Two inductive switches have to find two positions of a steel turntable, half a turn apart. They need one target that moves with the disc and stands clear of all other steel.

Datum: table axis and top of the disc.
- Disc edge at radius 825; two M5 threads on one radius, at 775 and 797.
- A fixed skirt stands at radius 830 to 833, its top 2 below the disc's top.
- On one side a fixed steel deck plate adjoins the skirt from radius 833 outward, its top level with the disc's top.
- Each switch looks inward from radius 848, its axis 31 above the disc. Its face is 18 across and its range 8 mm; aim for a gap of 3.
- The table turns at up to 70° a second.
- Dry, with cardboard dust.
- 120 a year.

Inductive switches see steel best, so the flag is 3 mm S235, laser cut, folded twice and zinc plated. It is 30 wide.

The foot lies on the disc under two M5 screws. Both are on one radius, which stops the flag from swivelling. From there the strip slopes up and outward and then stands upright, with its face at radius 845 for the 3 mm gap. Because of the slope it passes at least 9 mm over the skirt and the deck plate. A flat strip would pass only 2 mm above the skirt, and would scrape on the plate.

The upright reaches 45 above the disc. Its flat part starts at about 19, so it covers the switch's whole face, which spans 22 to 40. At 70° a second the flag moves at 1.22 × 845 = 1030 mm/s, and its 30 mm pass the switch's axis in 29 ms.

The part in CadQuery (millimetres):

```python
"""Home flag. Stands out over the skirt, so that the home switches see no other steel and can be reached. The origin is on the disc's top at radius 845, and x points away from the table's axis."""

import cadquery as cq

CLEAR = {3: 3.4, 4: 4.5, 5: 5.5, 6: 6.6, 8: 9, 10: 11, 12: 13.5, 16: 17.5}  # ISO 273 medium
FLAG = (30, 45)
FLAG_T = 3
Z = cq.Vector(0, 0, 1)


def folded(path, t, length):
    """Sheet of thickness t on the left of a path in the XZ plane that bends to the left, extruded both ways. Its inside radius is t."""
    points = [cq.Vector(*p) for p in path]
    left = [Z.cross((b - a).normalized()) for a, b in zip(points, points[1:])]
    other = [p + (m + n) * (t / (1 + m.dot(n))) for p, m, n in zip(points, left[:1] + left, left + left[-1:])]
    outline = [(p.x, p.y) for p in points + other[::-1]]
    sheet = cq.Workplane("XZ").polyline(outline).close().extrude(length / 2, both=True)
    for outer, inner in zip(points[1:-1], other[1:-1]):
        sheet = sheet.edges(cq.selectors.NearestToPointSelector((outer.x, 0, outer.y))).fillet(2 * t)
        sheet = sheet.edges(cq.selectors.NearestToPointSelector((inner.x, 0, inner.y))).fillet(t)
    return sheet


width, height = FLAG
flag = folded([(-80, 0), (-30, 0), (0, 15), (0, height)], FLAG_T, width)
flag = (
    flag.copyWorkplane(cq.Workplane("XY", origin=(0, 0, FLAG_T)))
    .pushPoints([(-70, 0), (-48, 0)])
    .hole(CLEAR[5], FLAG_T)
)

result = flag
```
